Two small ball bearings must be clamped on a motor's rotor by their inner rings, which measure 10 mm inside and 12.9 mm outside. Taking the rear face of those rings as zero, the rotor's M10 x 0.5 thread runs from 0.55 to 4.95 mm, where a magnet begins; from 1.75 mm back, a fixed plastic ring of 13.5 mm bore surrounds the space. A 0.1 mm shim between the inner rings gives the bearings about 40 N of preload once their outer rings are clamped together in the motor's body. The clamp on the rotor holds up to 400 N from an end stop, turns at 3,000 rpm in both directions, and is tightened on the bench before the rotor goes in. The yearly need is 5,000.

A threaded ring can set the clamping force and fits the short space. It is turned from 12 mm hexagon bar in free-cutting steel, so the flats for a spanner come with the stock. The corners are turned to 12.8 mm, which leaves 0.35 mm to the plastic ring around it and keeps the ring off the bearings' outer rings.

At 3 mm long it engages the rotor's thread over 2.45 mm, nearly five turns. An end stop of 400 N gives 400 / (pi x 10 x 2.45) = 5 MPa of shear, and the magnet stays 1.95 mm away.

The face that meets the bearing is cut in the same chucking as the thread. If it were out of square, it would tilt the inner rings and spoil the preload. Removable thread locker holds the ring against the reversing torque.

CAD program (CadQuery, mm):

```python
"""Lock ring."""

import math

import cadquery as cq

THRUST_BORE = 10
CUP_D = 12.8
LOCK_RING_AF, LOCK_RING_H = 12, 3


ring = (
    cq.Workplane("XY")
    .polygon(6, LOCK_RING_AF / math.cos(math.pi / 6))
    .extrude(LOCK_RING_H)
    .intersect(
        cq.Workplane("XY")
        .circle(CUP_D / 2)
        .circle(THRUST_BORE / 2)
        .extrude(LOCK_RING_H)
    )
)

result = ring
```
